This panel closes the right side of a transport robot, as seen from its front, between two corner covers, which end 436 mm ahead of and behind mid-length, and keeps hands away from the drive wheel behind it. Its outer face is 475 mm from the centreline; the body runs from 135 to 310 mm above the floor. The frame wall is at 395 mm, with a ledge on it, 6 mm wide, whose top is 307.5 mm up. M4 threads wait behind the panel at 139 and 418 mm ahead and behind, 152 and 263 mm up. A charging block sits behind it, centred 320 mm ahead and 217 mm up: two contacts 70 x 20 mm, 56 mm apart in height, must stay open, with M5 threads at ±58 along and ±45 up. An antenna with a 22 mm stud stands on top, 432 mm out and 160 mm ahead. People push with 300 N. 60 a year.

One folded channel can close the side, top and bottom. I cut it from 2 mm DC01, which folds cleanly, bend it twice and powder coat it. It is 870 mm long, so a 1 mm seam remains at each corner cover.

Both returns reach in to 397 mm from the centreline. The lower one ends 2 mm from the frame wall and so shuts the way up to the wheel. The upper one lies 0.5 mm above the ledge and overlaps it by 4 mm, so it comes to rest there when someone leans on it.

Eight M4 screws hold the face at the given threads. The charging window is 96 x 116 mm with 12 mm corners. It leaves 13 mm beside the contacts and 20 mm above and below them, and four 5.5 mm holes round it carry the block. The antenna gets a 22.3 mm hole in the top.

The part in build123d (millimetres):

```python
"""Right panel."""

from build123d import *

skin_t = 2
body_x = 475
body_z0 = 135
body_z1 = 310
rim = 78
seam_y = 435
side_screw_z = (152, 263)
panel_screw_y = 418
stay_y = panel_screw_y / 3
button_x, button_y, button_d = 432, -160, 22
window_y, window_z, window_w, window_h = -320, 217, 96, 116
window_screws = [(u, v) for u in (-58, 58) for v in (-45, 45)]
isolator_y = 320
isolator_z = 215
release_y = -320
release_z = 215
window_r = 15
CLEAR = {3: 3.4, 4: 4.5, 5: 5.5, 6: 6.6, 8: 9, 10: 11, 12: 13.5}


def at_x(x):
    return Plane.YZ.offset(x)


def at_z(z):
    return Plane.XY.offset(z)


def about(centre, points):
    return [(centre[0] + u, centre[1] + v) for u, v in points]


def outline(points, plane=Plane.XY):
    """A face through the points (u, v); a third number rounds that corner."""
    with BuildSketch(plane) as face:
        with BuildLine():
            Polyline([p[:2] for p in points], close=True)
        make_face()
        for u, v, *radius in points:
            if radius:
                fillet(face.vertices().sort_by_distance((u, v, 0))[0], radius[0])
    return face.sketch


def oblong(u0, u1, v0, v1, radius=0, plane=Plane.XY):
    return outline([(u, v, radius) if radius else (u, v) for u, v in ((u0, v0), (u1, v0), (u1, v1), (u0, v1))], plane)


def folded(points, t, plane=Plane.XY):
    """The section of a bent sheet: one face runs through the points, and the metal lies to its left."""
    ways = [(Vector(b) - Vector(a)).normalized() for a, b in zip(points, points[1:])]
    near, far = [], []
    for point, a, b in zip(points, [ways[0], *ways], [*ways, ways[-1]]):
        turn, left = a.cross(b).Z, Vector(-a.Y - b.Y, a.X + b.X) * (t / (1 + a.dot(b)))
        radii = [(), ()] if abs(turn) < 1e-6 else [(2 * t,), (t,)] if turn > 0 else [(t,), (2 * t,)]
        near.append((*point, *radii[0]))
        far.append((point[0] + left.X, point[1] + left.Y, *radii[1]))
    return outline(near + far[::-1], plane)


def holes(plane, points, d, depth=20):
    """Round holes that reach depth to each side of the plane."""
    with Locations(plane), Locations(*points):
        Cylinder(d / 2, 2 * depth, mode=Mode.SUBTRACT)


def windows(plane, spans, radius=window_r, depth=20):
    for span in spans:
        extrude(oblong(*span, radius, plane), depth, both=True, mode=Mode.SUBTRACT)


panel_screws = [(v, z) for v in (-panel_screw_y, -stay_y, stay_y, panel_screw_y) for z in side_screw_z]
charging = True

with BuildPart() as part:
    extrude(folded([(body_x - rim, body_z0), (body_x, body_z0), (body_x, body_z1), (body_x - rim, body_z1)], skin_t, Plane.XZ), seam_y, both=True)
    holes(at_x(body_x), panel_screws, CLEAR[4], 3)
    holes(at_z(body_z1), [(button_x, button_y if charging else -button_y)], button_d + 0.3, 3)
    if charging:
        windows(at_x(body_x), [(window_y - window_w / 2, window_y + window_w / 2, window_z - window_h / 2, window_z + window_h / 2)], 12, 3)
        holes(at_x(body_x), about((window_y, window_z), window_screws), CLEAR[5], 3)
    else:
        holes(at_x(body_x), [(-isolator_y, isolator_z)], 64, 3)
        holes(at_x(body_x), [(-release_y, release_z)], button_d + 0.3, 3)

result = part.part
```
